A lathe's draw tube works a power chuck through this nut, which sits captive in the chuck's piston and can turn. The datum is the front of the nut's captive flange; distances run rearward unless stated.

- Draw tube: M55 x 2 outside thread; its end position varies by 3 mm between lathes.
- Piston: in front, a 54.6 mm recess, 7.5 mm deep, with a 49 mm bore ahead of it, through which a tubular key reaches the nut.
- Retaining ring: pocket 65.2 mm across and 5.2 mm long, then a 60.6 mm bore; it bears from 61.6 mm outward.
- A sprung 3 mm ball presses radially with 12 N at 2.5 mm and must hold the setting.
- The spindle behind is open to 65 mm.
- 22 kN either way.
- Some users pass 40 mm bar; others want the hole mostly closed.
- Yearly need: 2,000.

Users differ on the bore, so the nut has to stay machinable after delivery. It is turned from 42CrMo4 bar, bought tempered, and is not hardened further. A 3 mm web with a 20 mm pilot hole closes most of the bore; the fitter bores it out to 45 mm where bar is to pass.

The flange is 65 mm across and 5 thick, which leaves 0.2 mm to turn freely. With its edges broken it bears between 61.6 and 64 mm, so 22,000 N on 237 mm² gives 93 MPa. The thread is 19 mm long. A 4 mm undercut ahead of it takes the tube's 3 mm of variation with all the thread engaged. The wall there, between 55.5 and 60 mm, carries 54 MPa.

Key slots 10 mm wide cross the front collar. Sixteen shallow flutes round the flange catch the ball, and one step moves the nut 0.125 mm along the tube.

CAD program (FreeCAD, mm):

```python
"""Draw nut. The front of the flange is z = 0, and z points forward, so what lies behind it is negative."""

import FreeCAD as App
import Part
from FreeCAD import Vector

EDGE = 0.5
THROUGH_D = 45
COLLAR_D, COLLAR_H, KEY_W, KEY_H = 54, 7, 10, 4
PILOT_D, WEB_AT, WEB_T = 20, 6.5, 3  # the web as supplied, behind the collar's face; the fitter bores it out where bar is to pass
FLANGE_D, FLANGE_H, TAIL_D, NUT_H = 65, 5, 60, 29
TUBE_THREAD, TUBE_PITCH, TUBE_THREAD_L = 55, 2, 19  # M55 x 2 for the draw tube
UNDERCUT_D, UNDERCUT_W = 55.5, 4
FLUTES, FLUTE_D, FLUTE_H = 16, 6.35, 0.5  # for the detent's ball, and too flat for it to lock in


def turned(*outline):
    """Revolves an outline of (diameter, z) about the axis."""
    points = [Vector(d / 2, 0, z) for d, z in outline]
    face = Part.Face(Part.makePolygon(points + points[:1]))
    return face.revolve(Vector(0, 0, 0), Vector(0, 0, 1), 360)


web, thread_end = COLLAR_H - WEB_AT, TUBE_THREAD_L - NUT_H
core = TUBE_THREAD - TUBE_PITCH
nut = turned(
    (THROUGH_D, COLLAR_H), (COLLAR_D - 2 * EDGE, COLLAR_H), (COLLAR_D, COLLAR_H - EDGE), (COLLAR_D, 0),
    (FLANGE_D - 2 * EDGE, 0), (FLANGE_D, -EDGE), (FLANGE_D, EDGE - FLANGE_H), (FLANGE_D - 2 * EDGE, -FLANGE_H),
    (TAIL_D, -FLANGE_H), (TAIL_D, EDGE - NUT_H), (TAIL_D - 2 * EDGE, -NUT_H),
    (TUBE_THREAD + EDGE, -NUT_H), (TUBE_THREAD, EDGE / 2 - NUT_H), (TUBE_THREAD, thread_end),
    (UNDERCUT_D, thread_end), (UNDERCUT_D, thread_end + UNDERCUT_W), (core, thread_end + UNDERCUT_W),
    (core, web - WEB_T), (PILOT_D, web - WEB_T), (PILOT_D, web - EDGE), (PILOT_D + 2 * EDGE, web), (THROUGH_D, web),
)

keyway = Part.makeBox(FLANGE_D, KEY_W, KEY_H, Vector(-FLANGE_D / 2, -KEY_W / 2, COLLAR_H - KEY_H))
flute = Part.makeCylinder(
    FLUTE_D / 2, NUT_H + COLLAR_H, Vector((FLANGE_D + FLUTE_D) / 2 - FLUTE_H, 0, -NUT_H)
)
flutes = [
    flute.rotated(Vector(0, 0, 0), Vector(0, 0, 1), (i + 0.5) * 360 / FLUTES)
    for i in range(FLUTES)
]

result = nut.cut(keyway).cut(flutes).removeSplitter()
Part.show(result)
```
